Each hull of a swimming robot holds a battery pack under a circuit board, and this part carries the pack. Seventy a year.

Take the hull's axis as x = y = 0, and z = 0 where the board's two spacers stand.
- Two metal posts end at z = −15, at x = ±24.25, y = −3.2. Long M2.5 screws come through board, spacers and this part into them.
- Pack: 37 × 52 × 19 mm, 74 g, 52 along y. Its leads leave on the +x side at y = −14. A 3.6 mm cable tie is available.
- A servo's case begins at z = −22.9.
- A trim weight of 15 g may be added beyond the pack's −y end. It is 15.9 mm wide in x and centred there, 6.35 mm thick and 18 mm long, with an M2.5 thread in its +x face at z = −8.
- All of it must draw out through a Ø73 bore.

The robot rolls to any attitude. The board's solder points must not touch the pack.

Forces are under 1 N, but the shape has a tray, two pillars and a rib. At 70 a year that is a print, in PETG, laid on its back so that nothing needs support.

The back is a closed 2.1 mm floor between pack and board. The pack's far face then lies at z = −21.1, 1.8 mm short of the servo. Walls of 1.8 mm, 12 mm high with the back, locate the pack with 0.3 mm of play all round. The tie goes round tray and pack and holds them in any attitude. A 7 mm notch in the +x wall lets the leads out.

Two pillars, 7.5 mm wide, reach down 15 mm to the posts. The board's own screws pass through their Ø3 holes, so the cradle needs none.

A 2.4 mm rib outside the −y wall takes the trim weight's screw, and the wall keeps the weight from turning. The rib's corner lies 36 mm from the axis, inside the 36.5 mm of the bore.

The model, in CadQuery:

```python
"""Battery cradle. A tray on two metal posts; its back, at z = 0, shields the pack from the board, and its rib takes a trim weight."""

import cadquery as cq

HUB_FROM = -16.7
EAR_UNDER = 10
SERVO_Z = HUB_FROM + 0.5
POST_IN, POST_OUT, POST_FROM, POST_H, POST_END = 20.5, 28, SERVO_Z + EAR_UNDER, 6, 71
STACK_SCREWS = [(s * (POST_IN + POST_OUT) / 2, POST_FROM + POST_H / 2) for s in (-1, 1)]
PACK_W, PACK_L, PACK_T, PACK_PLAY = 37, 52, 19, 0.3  # two 18500 cells
CRADLE_BACK, CRADLE_FLOOR, CRADLE_WALL, CRADLE_H, PILLAR_D = 86, 2.1, 1.8, 12, 7.5
PACK_LEAD_Y = -14
TRIM_W = 15.875
TRIM_T = 6.35
TRIM_Y, TRIM_Z, TRIM_RIB_T = -PACK_L / 2 - PACK_PLAY - CRADLE_WALL - TRIM_T / 2, -8, 2.4  # its middle, in the cradle's axes
NOTCH_W = 7

wide, long = PACK_W + 2 * PACK_PLAY, PACK_L + 2 * PACK_PLAY

tray = (
    cq.Workplane("XY")
    .rect(wide + 2 * CRADLE_WALL, long + 2 * CRADLE_WALL)
    .extrude(-CRADLE_H)
    .edges("|Z")
    .fillet(3)
)
pillars = (
    cq.Workplane("XY", origin=(0, STACK_SCREWS[0][1], 0))
    .slot2D(2 * STACK_SCREWS[1][0] + PILLAR_D, PILLAR_D)
    .extrude(POST_END - CRADLE_BACK)
)
pocket = cq.Workplane("XY", origin=(0, 0, -CRADLE_FLOOR)).rect(wide, long).extrude(-PACK_T)
notch = (
    cq.Workplane("XY", origin=(wide / 2, PACK_LEAD_Y, -CRADLE_H / 2))
    .rect(4 * CRADLE_WALL, NOTCH_W)
    .extrude(-CRADLE_H)
)
screws = cq.Workplane("XY").pushPoints(STACK_SCREWS).circle(3 / 2).extrude(POST_END - CRADLE_BACK)
rib = (
    cq.Workplane("XY", origin=(TRIM_W / 2, TRIM_Y, 0))
    .rect(TRIM_RIB_T, TRIM_T, centered=(False, True))
    .extrude(-CRADLE_H)
)
trim_screw = cq.Workplane("YZ", origin=(0, TRIM_Y, TRIM_Z)).circle(3 / 2).extrude(TRIM_W)

result = tray.union(pillars).cut(pocket).cut(notch).cut(screws).union(rib).cut(trim_screw)
```
